Once a year someone presses this button to check that the breaker trips. It passes the push from the front to a lever on the trip bar, deep inside among live parts, and springs back. The push must stay under 15 N.

Heights are in mm above the panel, all on the button's axis:

- Front cover: 6.8 hole, outer face at 67.2, underside at 65.5.
- Main cover: deck at 58, with a guide hole below it narrowing from 3.35 to 3.07 at 42.
- Return spring: stands on the deck, 4.6 inside, 5.4 outside, 6.5 long when fitted.
- Trip bar: lever top at 34.2, pressed 5.8 from the bar's axis. The bar releases at 5.3°; turn it about 10° to be sure, and no further.

The breaker works indoors. We build 200,000 a year, with one button in each.

The stroke follows from the lever. Release takes 5.8 × tan 5.3° = 0.54 mm, and the stem stands 0.3 mm clear of the lever so that a resting button never loads the bar. That makes 0.84 mm. The button moves 1.3 mm, and the last 1.0 mm turns the bar about 10°.

A 4.2 mm shoulder ends the stroke on the deck, so a hard push goes into the cover and not into the trip bar. The same shoulder centres the spring. Above it, an 8.5 mm flange bears on the spring and is too wide for the cover's hole, which keeps the button in.

The stem is 3.1 mm at the top and tapers with 0.5° draft inside its guide. Its end is rounded to 1.2 mm, because the lever tilts under it. The finger end is 6.5 mm across and slightly dished.

Moulding it in one piece of flame-retardant PA6 puts an insulator between the finger and the live parts.

CAD program (FreeCAD, mm):

```python
"""Trip button."""

import math

import FreeCAD as App
import Part
from FreeCAD import Vector

DRAFT = 0.5
DECK = 58
FACE = 67.5
WALL = 2
BUTTON_D = 6.5
DISH_R = 12
BUTTON_STROKE = 1.3
FLANGE_D = 8.5
FLANGE_H = FACE - WALL - 1
STEM_D = 3.1
STEM_GAP = 0.3
TRIP_BAR = Vector(-26, 33, 0)
LEVER_T = 2.4


def post(d, h0, h1, taper=DRAFT):
    """A round post, extruded from h0 and narrowing toward h1."""
    height = abs(h1 - h0)
    end_r = d / 2 - height * math.tan(math.radians(taper))
    return Part.makeCone(d / 2, end_r, height, Vector(0, 0, h0), Vector(0, 0, 1 if h1 > h0 else -1))


def fillet_end(solid, z, radius):
    edges = [e for e in solid.Edges if abs(e.CenterOfMass.z - z) < 0.001]
    return solid.makeFillet(radius, edges)


flange = FACE - WALL
button = fillet_end(post(BUTTON_D, flange, FACE + 0.6), FACE + 0.6, 0.7)
button = button.cut(Part.makeSphere(DISH_R, Vector(0, 0, FACE + 0.35 + DISH_R), Vector(0, -1, 0)))

# flange and stem
stem_end = TRIP_BAR.y + LEVER_T / 2 + STEM_GAP
stem = fillet_end(post(STEM_D, DECK + BUTTON_STROKE, stem_end), stem_end, 1.2)
part = button.multiFuse([
    post(FLANGE_D, flange, FLANGE_H),
    post(4.2, FLANGE_H, DECK + BUTTON_STROKE),
    stem,
])

result = part.removeSplitter()
Part.show(result)
```
